- Two of these arms, side by side, hold a wheel that carries heavy tube in a cutting machine and swings down out of a carriage's way.
- At the datum: a 30 mm steel pivot shaft, which turns with the arm.
- 350 mm from it: a 20 mm wheel axle that ends flush against the arm's inner face, with an M10 thread in its end.
- Load: 1.1 kN down on the wheel, shared by both arms. The arm may be level under load.
- Beside it, a bearing housing starts 26 mm outside the arm's inner face.
- Metal dust, indoors.
- 600 a year.

Each arm takes 0.55 kN at up to 350 mm, which is 193 N m at the pivot. A flat link does this, so it is laser-cut from 10 mm S235 and needs no bending. It fills 10 of the 26 mm beside the bearing housing.

The root is 64 mm across, round a 30.3 mm hole. That section has a modulus of about 6100 mm³, so the stress is 32 MPa. The spare strength buys stiffness, which keeps the wheel level. The arm tapers to 48 mm at the axle, where the moment has gone.

The 0.3 mm of play lets the arm slide along the shaft to its place before it is welded there. An 11 mm hole at the other end passes the M10 screw, so the wheel can be changed without cutting a weld. The edges are broken by 0.3 mm, and the arm is powder coated.

The model, in OpenSCAD:

```openscad
// Support arm.

$fn = 180;

CLEAR_10 = 11;
EDGE_BREAK = 0.3;  // on the cut edges of covers, trays and plates that are too large to tumble
AXLE = 30;
ARM_T = 10;
ARM_L = 350;
eps = 0.01;

// A round plate with both edges broken.
module disc(r, t) {
    cylinder(r = r, h = t - 2 * EDGE_BREAK, center = true);
    cylinder(r = r - EDGE_BREAK, h = t, center = true);
}

// A link along x with a round end at 0 and at its length.
module eye_bar(length, root_r, eye_r, t) {
    hull() {
        disc(root_r, t);
        translate([length, 0, 0]) disc(eye_r, t);
    }
}

module hole(u, d) {
    translate([u, 0, 0]) cylinder(d = d, h = ARM_T + 2 * eps, center = true);
}

rotate([90, 0, 90])
difference() {
    eye_bar(ARM_L, 32, 24, ARM_T);
    hole(0, AXLE + 0.3);
    hole(ARM_L, CLEAR_10);
}
```
